- Link between a robot's lower arm and forearm. It houses the elbow and forearm-roll drives.
- Datum on the elbow axis: x along it, y back, z up.
- Elbow reducer: seat at x = -102 facing -x, pilot 160 mm, 16 M8 on 175.
- Its motor, coaxial: flange at x = -72, pilot 70, four M6 on 90.
- Roll reducer: axis along y at z = 220, seat at y = -140 facing forward, body 90 mm, 12 M4 on 102.
- Roll motor: 60 mm square, 92 mm below that axis, on a plate with four M5 (88 × 20) at y = -91; a belt joins them.
- Conduit fitting: face x = -72, centre y = -48, z = 146, four M5 on a 40 mm square.
- Rear cover: 2 mm sheet against y = 0, six M4; the roll motor's tail passes through it.
- Grease for the elbow reducer: inlet and vent, M8 × 1, at x = -88.
- Holder for the sleeve of the tool's laser fibre: one M6 on top, at y = -128.5, z = 298.
- Zero key: a slot 6 mm wide and 4 deep at each of the two joints.
- Loads: 690 N m peak about x; a stop blow of 25 kN upward at (-121, 134, 50).
- It hangs 575 mm from the shoulder, so weight counts.
- Dusty air. 200 a year.

The part must hold two drives at right angles, and every kilogram of it loads the shoulder. Iron would weigh 2.7 times as much, so I use A356. At 200 a year a cored sand casting gives the closed shape without costly dies.

A hub of 96 mm radius takes the elbow reducer, with the motor sunk in from the other side. A hollow neck 128 mm wide rises to a barrel of 78 mm radius. Their walls are about 9 mm. Round the elbow motor the hub is 35 mm thick and weighs about 1.6 kg, so the foundry must feed it well to keep it free of pores. The roll reducer sits in a cross wall 23 mm thick, and its motor's plate rests on two ledges behind. The rear is open, so belt and motor go in from there.

The stop's blow lands on a cast shelf, 34 mm thick at its root and 39 wide. It sees 25,000 × 21 / (39 × 34² / 6) = 70 MPa. A web leads the force into the hub. Sand-cast A356 yields at about 165 MPa in temper T6 but at about 85 as cast, so the drawing must call for T6. Under the shelf, on the side that the blow stretches, a sharp corner with the web could double the 70 MPa, so that corner has a radius of 5 mm. The peak there is then about 1.7 × 70 = 120 MPa, which T6 bears.

Apart from holes and slots, only seats and joint faces are machined.

CAD program (build123d, mm):

```python
"""Elbow. J3 is the elbow axis, J4 the forearm's roll axis."""

import math
from collections import namedtuple
from functools import cache
from build123d import *

J4_UP = 220
STOCK = 2.5  # on the machined faces of castings
DRAFT = 1.5
BLEND = 8  # where the bodies of a casting meet
LEAD_IN = 0.5
PITCHES = {2: 0.4, 2.5: 0.45, 3: 0.5, 4: 0.7, 5: 0.8, 6: 1, 8: 1.25, 10: 1.5, 12: 1.75, 16: 2}
TAP_DRILL = {2: 1.6, 2.5: 2.05, 3: 2.5, 4: 3.3, 5: 4.2, 6: 5, 8: 6.8, 10: 8.5, 12: 10.2, 16: 14}
DRILL_POINT = 118
MARK_W, MARK_H, MARK_L, MARK_ANGLES = 22, 8, 11, (3, 16)  # the lugs that carry zero slots
BARREL_R, BARREL_BACK, BARREL_FRONT, BARREL_WALL = 78, 0, -185, 9
HUB_R, HUB_NEAR, HUB_FAR = 96, -102, -26
NECK_W, NECK_LOW, NECK_FRONT, NECK_WALL = 128, 82, -180, 9
NECK_FLUTE, NECK_FLUTE_DEEP = (-34, 12, 90, 134), 14  # the recess in its front: near edge, far edge, foot, top
WEDGE = [(-44, -90, -48, -80, -12), (26, -84, 18, -134, -12), (NECK_LOW + 6, -60, 14, -176, -12)]
GLAND_PAD_X, GLAND_Y, GLAND_Z = -72, -48, 146
GLAND_PAD_W, GLAND_PAD_R, GLAND_PAD_SLOPE, GLAND_PAD_ROOT = 66, 10, 12, 4 - NECK_W / 2
Motor = namedtuple("Motor", "square flange pilot pilot_h pcd m shaft shaft_l key body brake length cap")
MOTOR_80 = Motor(80, 8, 70, 3, 90, 6, 19, 35, 6, 72, 100, 120, 44)
MOTOR_40 = Motor(40, 5, 30, 2.5, 46, 4, 8, 25, 0, 70, 102, 124, 36)
Cycloid = namedtuple("Cycloid", "od flange pcd n pilot pilot_h rear body out_z out_d out_pcd out_n")
REDUCER_3 = Cycloid(190, 18, 175, 16, 160, 12, 14, 154, 51, 128, 92, 8)
Wave = namedtuple("Wave", "od flange pcd m body depth out_z out_d out_pcd out_m bore shaft in_d in_z in_pcd")
WAVE_25 = Wave(115, 9, 102, 4, 90, 27.5, 21, 76, 57, 4, 29, 35, 42, 33.5, 35.5)
SQUEEZE, GROOVE_WIDE = 0.2, 1.4  # of an O-ring's cord
Buffer = namedtuple("Buffer", "wide deep long x screws")
BUFFER_3 = Buffer(30, 38, 36, -121, ((0, -9), (0, 9)))
Anvil = namedtuple("Anvil", "tip web far front back face thin thick")
J3_ANVIL = Anvil(-136, -100, -50, 115, 154, 50.5, 10, 34)
J3_WEB = [(40, 84.5), (90, -15)]
ANVIL_BLEND = 5  # in the corner of shelf and web that the blow stretches; it ends just short of the buffer
ZERO_W = 6
ZERO_DEEP = 4
ZERO_L = 8
DRESS_M, DRESS_THREAD = 6, 12  # for the holder of the fibre's sleeve
Fitting = namedtuple("Fitting", "square holes neck length conduit bundle")
FITTING_HIGH = Fitting(52, 40, 43, 10, 25, 19)
J3_WALL, J3_MOTOR_X, J3_RECESS_D, J3_PORT_X = -87, -72, 112, -88
J3_PLUG_NOTCH = (-35, 32)  # in the hub's rim, for the power plug: floor, width
MOTOR_THREAD = {"J2": 13, "J3": 10}  # blind, so that no grease passes the O-rings
J4_SEAT = -140
J4_WALL_T = 23
J4_MOTOR_Y = -86
LEDGE_X = 36
J4_PLATE, J4_PLATE_SCREWS, LEDGE_PAD = (102, 62, 5), (88, 20), (33, 14)
HUB_CORNER = (33, 96)  # the cover stands clear of the hub
GLAND_HOLE = 40
BELT_PITCH = 5
J4_TEETH = (36, 30, 70)


def sin(a):
    return math.sin(math.radians(a))


def cos(a):
    return math.cos(math.radians(a))


def tan(a):
    return math.tan(math.radians(a))


def ring(pcd, n, start=0, at=(0, 0)):
    """Points on a bolt circle."""
    return [(at[0] + pcd / 2 * cos(start + 360 * k / n), at[1] + pcd / 2 * sin(start + 360 * k / n)) for k in range(n)]


def corners(w, h, at=(0, 0)):
    return [(at[0] + a * w / 2, at[1] + b * h / 2) for a, b in ((1, 1), (-1, 1), (-1, -1), (1, -1))]


def face_at(origin, out, x=None):
    """The plane of a face, with its normal out of the metal."""
    return Plane(origin, x_dir=x or ((0, 1, 0) if out[0] else (1, 0, 0)), z_dir=out)


def outline(points, discs=(), blend=0):
    """A face through points (x, y, corner radius), joined to discs (x, y, r) by a blend."""
    if sum(a[0] * b[1] - a[1] * b[0] for a, b in zip(points, [*points[1:], points[0]])) < 0:
        points = points[::-1]
    with BuildSketch(mode=Mode.PRIVATE) as shape:
        Polygon(*[p[:2] for p in points], align=None)
        for x, y, r in (p for p in points if len(p) > 2 and p[2]):
            fillet(shape.vertices().sort_by_distance((x, y, 0))[0], r)
        for x, y, r in discs:
            inward = shape.face().center() - Vector(x, y)
            with Locations(Location((x, y), math.degrees(math.atan2(inward.Y, inward.X)))):
                Circle(r)
        if blend:
            ways = lambda v: [e.tangent_at(Vector(v)) for e in shape.edges() if e.distance_to(v) < 1e-5]
            fillet([v for v in shape.vertices() if len(w := ways(v)) == 2 and abs(w[0].dot(w[1])) < 0.9999
                    and any(abs(math.hypot(v.X - x, v.Y - y) - r) < 1e-4 for x, y, r in discs)], blend)
    return shape.face()


def oblong(x0, x1, y0, y1, r):
    return outline([(x0, y0, r), (x1, y0, r), (x1, y1, r), (x0, y1, r)])


def prism(face, plane, height, taper=0, mode=Mode.ADD):
    """Extrudes a face from a plane, narrowing by the taper."""
    return extrude(plane * face, abs(height), dir=plane.z_dir * math.copysign(1, height), taper=taper, mode=mode)


def turned(points, plane=Plane.XY, mode=Mode.ADD):
    """Revolves a profile (r, z, corner radius) about the plane's normal."""
    side = Plane(plane.origin, x_dir=plane.x_dir, z_dir=-plane.y_dir)
    return revolve(side * outline(points), Axis(plane.origin, plane.z_dir), mode=mode)


def boss(plane, d, height, taper=DRAFT, edge=0, mode=Mode.ADD):
    return turned([(0, 0), (d / 2, 0), (d / 2 - abs(height) * tan(taper), height, edge), (0, height)], plane, mode)


def at_level(edges, axis, value):
    """The edges that lie wholly at one value along X, Y or Z."""
    return [e for e in edges if all(abs([*(e @ t)]["XYZ".index(axis)] - value) < 1e-3 for t in (0, 0.3, 0.7))]


def cut(tool, plane, points):
    add([plane * Pos(*at) * tool for at in points], mode=Mode.SUBTRACT)


def point_length(d):
    return d / 2 / tan(DRILL_POINT / 2)


def drilled(plane, points, d, depth, above=0):
    """Holes whose full diameter reaches the depth."""
    cut(turned([(0, above), (d / 2, above), (d / 2, -depth), (0, -depth - point_length(d))], mode=Mode.PRIVATE), plane, points)


def sunk(plane, points, d, depth, above=0):
    """Flat-bottomed holes."""
    cut(turned([(0, above), (d / 2, above), (d / 2, -depth), (0, -depth)], mode=Mode.PRIVATE), plane, points)


def tap_drill_depth(m, depth):
    return depth + 2 * PITCHES[m]


def tapped(plane, points, m, depth):
    """Blind threads, drilled two pitches deeper."""
    r, end = TAP_DRILL[m] / 2, tap_drill_depth(m, depth)
    cut(turned([(0, 0), (m / 2, 0), (m / 2, -depth), (r, -depth), (r, -end), (0, -end - point_length(2 * r))], mode=Mode.PRIVATE), plane, points)


def bored(plane, d, depth, at=(0, 0), lead=LEAD_IN):
    """A seat with a lead-in."""
    r = d / 2
    cut(turned([(0, 0), (r + lead, 0), (r, -lead), (r, -depth), (0, -depth)], mode=Mode.PRIVATE), plane, [at])


def squeezed(cord):
    return (1 - SQUEEZE) * cord


def motor_ring(motor):
    """Bore and cord of the O-ring round a motor's pilot."""
    return motor.pilot, motor.pilot_h / 2


def motor_ring_step(motor):
    bore, cord = motor_ring(motor)
    return bore + 2 * GROOVE_WIDE * cord, squeezed(cord)


def sealed_seat(plane, motor, depth):
    """A motor's seat, with a step at its mouth for the O-ring."""
    sunk(plane, [(0, 0)], motor.pilot, depth)
    sunk(plane, [(0, 0)], *motor_ring_step(motor))


def faced(plane, shape, above=STOCK + 4):
    """Takes the stock off a face: a diameter, or an outline."""
    if isinstance(shape, Face):
        prism(shape, plane, above, mode=Mode.SUBTRACT)
    else:
        sunk(plane, [(0, 0)], shape, 0, above)


PORT_M = 8
PORT_SPOT = 14
PORT_THREAD = 9


def port_seat(plane):
    boss(plane, PORT_SPOT, 6, -20, mode=Mode.SUBTRACT)


def grease_port(plane, depth):
    sunk(plane, [(0, 0)], PORT_M, PORT_THREAD)
    drilled(plane, [(0, 0)], PORT_M - 1, depth)


def slot_face(length, width, at=(0, 0), angle=0):
    with BuildSketch(mode=Mode.PRIVATE) as shape:
        with Locations(at):
            SlotOverall(length, width, rotation=angle)
    return shape.face()


def centred(w, h, r, at=(0, 0)):
    return oblong(at[0] - w / 2, at[0] + w / 2, at[1] - h / 2, at[1] + h / 2, r)


def level(z, up=1):
    return face_at((0, 0, z), (0, 0, up))


Zero = namedtuple("Zero", "plane r angle length")


def zero_path(mark):
    """From the air to the middle of the slot's round end."""
    return [ring(2 * r, 1, mark.angle)[0] for r in (mark.r + ZERO_W, mark.r - ZERO_DEEP + ZERO_W / 2)]


def slot_between(start, end, width):
    a, b = Vector(*start), Vector(*end)
    return slot_face((b - a).length + width, width, (a + b) / 2, math.degrees(math.atan2(b.Y - a.Y, b.X - a.X)))


def zero_slot(mark):
    prism(slot_between(*zero_path(mark), ZERO_W), mark.plane, -mark.length, mode=Mode.SUBTRACT)


def pitch_r(teeth):
    return teeth * BELT_PITCH / (2 * math.pi)


def belt_centres(teeth):
    r1, r2, c = pitch_r(teeth[0]), pitch_r(teeth[1]), teeth[2] * BELT_PITCH / 2
    for _ in range(8):
        a = math.asin((r1 - r2) / c)
        c = (teeth[2] * BELT_PITCH - r1 * (math.pi + 2 * a) - r2 * (math.pi - 2 * a)) / (2 * math.cos(a))
    return c


def anvil_body(anvil, web, back, lean=0):
    """A shelf beside a housing, and the web that joins them. Its back lies up (1) or down (-1) from its face, which leans about the buffer's middle."""
    behind, face = anvil.face + back * anvil.thick, lambda x: anvil.face - (x - BUFFER_3.x) * tan(lean)
    foot = face(anvil.far) - back * (ANVIL_BLEND + 1)  # the web reaches past the shelf's face, to carry the blend
    side = outline([(anvil.tip, face(anvil.tip)), (anvil.web, face(anvil.web), ANVIL_BLEND), (anvil.web, foot), (anvil.far, foot), (anvil.far, behind), (anvil.web, behind), (anvil.tip, anvil.face + back * anvil.thin, 5)])
    with BuildPart(mode=Mode.PRIVATE) as body:
        prism(side, Plane.XZ.offset(-anvil.back), anvil.back - anvil.front)
        prism(outline([(anvil.back, foot), (anvil.back, behind), *web]), Plane.YZ.offset(anvil.web), anvil.far - anvil.web)
    return body.part


def mark_outline(r):
    """A lug on +x, on a rim of that radius."""
    tip, half = r + MARK_H, MARK_W / 2
    return outline([(r - 6, -half - 2), (tip, -half, 1.5), (tip, half, 1.5), (r - 6, half + 2)])


def both_ways(face, half, taper=DRAFT):
    """A body that narrows to both sides of the parting plane x = 0."""
    one = prism(face, Plane.YZ, half, taper, Mode.PRIVATE)
    return one + one.mirror(Plane.YZ)


@cache
def elbow_body():
    with BuildPart() as elbow:
        add(both_ways(oblong(NECK_FRONT, BARREL_BACK + STOCK + 2, NECK_LOW, J4_UP, 8), NECK_W / 2))
        fillet(at_level(elbow.edges(), "X", NECK_W / 2) + at_level(elbow.edges(), "X", -NECK_W / 2), 5)
        turned([(0, 0), (BARREL_R, 0), (BARREL_R, 240), (0, 240)], face_at((0, 30, J4_UP), (0, -1, 0), (0, 0, 1)))
        fillet(elbow.edges(Select.NEW), BLEND)
        add(both_ways(oblong(BARREL_FRONT - STOCK - 2, BARREL_BACK + STOCK + 1.5, 0, 320, 0), 90), mode=Mode.INTERSECT)
        add(wedge_body())
        fillet(elbow.edges(Select.NEW), BLEND - 2)
        with BuildPart(mode=Mode.PRIVATE) as hub:
            turned([(0, 0), (HUB_R, 0), (HUB_R - 2, HUB_FAR - HUB_NEAR + STOCK, 5), (0, HUB_FAR - HUB_NEAR + STOCK)], face_at((HUB_NEAR - STOCK, 0, 0), (1, 0, 0)))
            prism(oblong(BARREL_BACK, HUB_R, NECK_LOW - 4, HUB_R + 8, 0), Plane.YZ.offset(-HUB_CORNER[0]), HUB_CORNER[0], mode=Mode.SUBTRACT)  # room for the rear cover
        add(hub.part)
        prism(mark_outline(BARREL_R), face_at((0, BARREL_FRONT + 1, J4_UP), (0, 1, 0), (-1, 0, 0)), MARK_L)
        add(anvil_body(J3_ANVIL, J3_WEB, 1, DRAFT))
        add(neck_flute(), mode=Mode.SUBTRACT)
        prism(centred(GLAND_PAD_W, GLAND_PAD_W, GLAND_PAD_R, (GLAND_Y, GLAND_Z)), Plane.YZ.offset(GLAND_PAD_ROOT), GLAND_PAD_X - STOCK - GLAND_PAD_ROOT, GLAND_PAD_SLOPE)
    return elbow.part


def neck_flute(wall=0):
    """The recess in the neck's front; with a wall, the bulge behind it."""
    (near, far, foot, top), floor = NECK_FLUTE, NECK_FRONT + NECK_FLUTE_DEEP + wall
    section = outline([(near - wall - 2, NECK_FRONT - 4), (far + wall + 2, NECK_FRONT - 4), (far + wall / 2 - 7, floor, 6), (near - wall / 2 + 7, floor, 6)])
    return prism(section, level(foot - wall), top - foot + 2 * wall, mode=Mode.PRIVATE)


def wedge_body(wall=0):
    """The web that leads from the hub up to the neck; with a wall, its hollow, which opens into the neck."""
    rows = [Pos(0, 0, z + wall) * oblong(x0 + 1.3 * wall, x1 - wall, y0 + 1.7 * wall, y1 - wall, 5) for z, x0, x1, y0, y1 in WEDGE]
    return loft(rows, ruled=True, mode=Mode.PRIVATE)


def case_screws(unit):
    return ring(unit.pcd, unit.n, 180 / unit.n)


def motor_screws(motor):
    return ring(motor.pcd, 2 if motor is MOTOR_40 else 4, 45)


J3_FACE = face_at((HUB_NEAR, 0, 0), (-1, 0, 0))
J3_MOTOR_FACE = face_at((J3_MOTOR_X, 0, 0), (1, 0, 0))
J4_FACE = face_at((0, J4_SEAT, J4_UP), (0, -1, 0))
BARREL_MOUTH = face_at((0, BARREL_FRONT, J4_UP), (0, -1, 0))
J4_MOTOR_Z = J4_UP - belt_centres(J4_TEETH)
LEDGE_FACE = face_at((0, J4_MOTOR_Y - J4_PLATE[2], J4_MOTOR_Z), (0, 1, 0))
ELBOW_REAR = face_at((0, BARREL_BACK, 0), (0, 1, 0), (-1, 0, 0))
GLAND_FACE = face_at((GLAND_PAD_X, GLAND_Y, GLAND_Z), (-1, 0, 0))
ELBOW_COVER_SCREWS = [*((side * (NECK_W - NECK_WALL) / 2, NECK_LOW + 28) for side in (-1, 1)),
                      *(((BARREL_R - NECK_WALL / 2 - 0.5) * cos(a), J4_UP + (BARREL_R - NECK_WALL / 2 - 0.5) * sin(a)) for a in (-15, 55, 125, 195))]
ELBOW_PORTS = [face_at((J3_PORT_X, (HUB_R - 2.5) * sin(a), (HUB_R - 2.5) * cos(a)), (0, sin(a), cos(a))) for a in (112.5, 180)]
ELBOW_PORT_DEPTH = 22
J4_WALL_BACK = J4_SEAT + J4_WALL_T
ELBOW_ZEROS = Zero(J3_FACE, HUB_R, 180 - MARK_ANGLES[1], ZERO_L), Zero(BARREL_MOUTH, BARREL_R + MARK_H, 180, MARK_L + 1)
ELBOW_DRESS = face_at((0, J4_SEAT + J4_WALL_T / 2, J4_UP + BARREL_R), (0, 0, 1))
J3_THROUGH = [case_screws(REDUCER_3)[k] for k in (2, 3, 14)]  # drilled right through, to clamp the casting by


def neck_outline(wall=0, clear=1):
    """The elbow seen from behind, stepped over the hub."""
    half, low, (x, z) = NECK_W / 2 - wall, NECK_LOW + wall, HUB_CORNER
    return outline([(-half, low, 5), (x - clear, low, 2), (x - clear, z + clear, 2), (half, z + clear, 5), (half, J4_UP), (-half, J4_UP)], [(0, J4_UP, BARREL_R - wall)], 8)


@cache
def elbow_room():
    """The room for the J4 drive, from the rear cover to the barrel's mouth."""
    inner, bore, ledge = BARREL_R - BARREL_WALL, WAVE_25.body / 2 - STOCK, J4_MOTOR_Y - J4_PLATE[2]
    with BuildPart(mode=Mode.PRIVATE) as room:
        prism(neck_outline(NECK_WALL + 0.5, 0), ELBOW_REAR, NECK_FRONT + NECK_WALL + 2 - BARREL_BACK)
        prism(neck_outline(-4, 0), ELBOW_REAR, 10)
        turned([(0, -J4_WALL_BACK), (BARREL_R, -J4_WALL_BACK), (BARREL_R, 200), (0, 200)], face_at((0, 0, J4_UP), (0, -1, 0)), Mode.SUBTRACT)
        turned([(0, 100), (bore, 100), (bore, STOCK - J4_SEAT), (inner, STOCK - J4_SEAT, 3), (inner, 10 - BARREL_FRONT), (0, 10 - BARREL_FRONT)], face_at((0, 0, J4_UP), (0, -1, 0)))
        add(wedge_body(NECK_WALL + 1) - boss(face_at((HUB_NEAR, 0, 0), (1, 0, 0)), J3_RECESS_D + 30, 140, 0, mode=Mode.PRIVATE))
        add(neck_flute(NECK_WALL), mode=Mode.SUBTRACT)
        for side in (-1, 1):  # ledges for the motor's plate
            prism(oblong(side * LEDGE_X, side * (NECK_W / 2 + 10), NECK_LOW, J4_MOTOR_Z + J4_PLATE[1] / 2, 4), face_at((0, ledge - 2, 0), (0, 1, 0), (-1, 0, 0)), -12, mode=Mode.SUBTRACT)
            prism(slot_face(*LEDGE_PAD, (side * J4_PLATE_SCREWS[0] / 2, 0), 90), LEDGE_FACE.offset(-2), 2 + STOCK, mode=Mode.SUBTRACT)
    return room.part


@cache
def hub_room():
    seat, pilot, out = REDUCER_3.pilot / 2 - STOCK, MOTOR_80.pilot / 2 - STOCK, J3_MOTOR_X + STOCK
    floor, wide = J3_PLUG_NOTCH
    with BuildPart(mode=Mode.PRIVATE) as room:
        turned([(0, HUB_NEAR - STOCK), (seat, HUB_NEAR - STOCK), (seat, J3_WALL - STOCK, 3), (pilot, J3_WALL - STOCK), (pilot, out), (J3_RECESS_D / 2 + 3, out, 3), (J3_RECESS_D / 2 + 5, 40), (0, 40)],
               face_at((0, 0, 0), (1, 0, 0)))
        prism(outline([(floor, -wide / 2, 6), (HUB_FAR + 1, -wide / 2 - 1), (HUB_FAR + 1, wide / 2 + 1), (floor, wide / 2, 6)]), Plane.XZ, -HUB_R - 1)
    return room.part


@cache
def elbow_casting():
    with BuildPart() as elbow:
        add(elbow_body())
        add([elbow_room(), hub_room()], mode=Mode.SUBTRACT)
        for plane in ELBOW_PORTS:
            port_seat(plane)
    return elbow.part


@cache
def make_elbow():
    with BuildPart() as elbow:
        add(elbow_casting())
        faced(J3_FACE, 2 * HUB_R + 12)
        bored(J3_FACE, REDUCER_3.pilot, J3_WALL - HUB_NEAR, lead=1)
        tapped(J3_FACE, case_screws(REDUCER_3), 8, 20)
        sunk(J3_FACE, J3_THROUGH, TAP_DRILL[8], HUB_FAR - HUB_NEAR)
        faced(J3_MOTOR_FACE, J3_RECESS_D)
        sealed_seat(J3_MOTOR_FACE, MOTOR_80, J3_MOTOR_X - J3_WALL)
        tapped(J3_MOTOR_FACE, motor_screws(MOTOR_80), 6, MOTOR_THREAD["J3"])
        faced(BARREL_MOUTH, 2 * (BARREL_R + BLEND + 4))
        faced(J4_FACE, WAVE_25.od + 6)
        bored(J4_FACE, WAVE_25.body, J4_WALL_T)
        tapped(J4_FACE, ring(WAVE_25.pcd, 12), 4, 13)
        sunk(J4_FACE, ring(WAVE_25.pcd, 12), TAP_DRILL[4], J4_WALL_T)
        tapped(ELBOW_REAR, ELBOW_COVER_SCREWS, 4, 10)
        tapped(ELBOW_DRESS, [(0, 0)], DRESS_M, DRESS_THREAD)
        for mark in ELBOW_ZEROS:
            zero_slot(mark)
        sunk(LEDGE_FACE, corners(*J4_PLATE_SCREWS), 5, 14, STOCK)
        faced(LEDGE_FACE, centred(J4_PLATE[0] + 2, LEDGE_PAD[0] + 2, 0), STOCK + 1)
        faced(GLAND_FACE, centred(72, 72, 10), STOCK + 1)
        sunk(GLAND_FACE, [(0, 0)], GLAND_HOLE, 24)
        tapped(GLAND_FACE, corners(FITTING_HIGH.holes, FITTING_HIGH.holes), 5, 9)
        for plane in ELBOW_PORTS:
            grease_port(plane, ELBOW_PORT_DEPTH)
    return elbow.part


result = make_elbow()
```
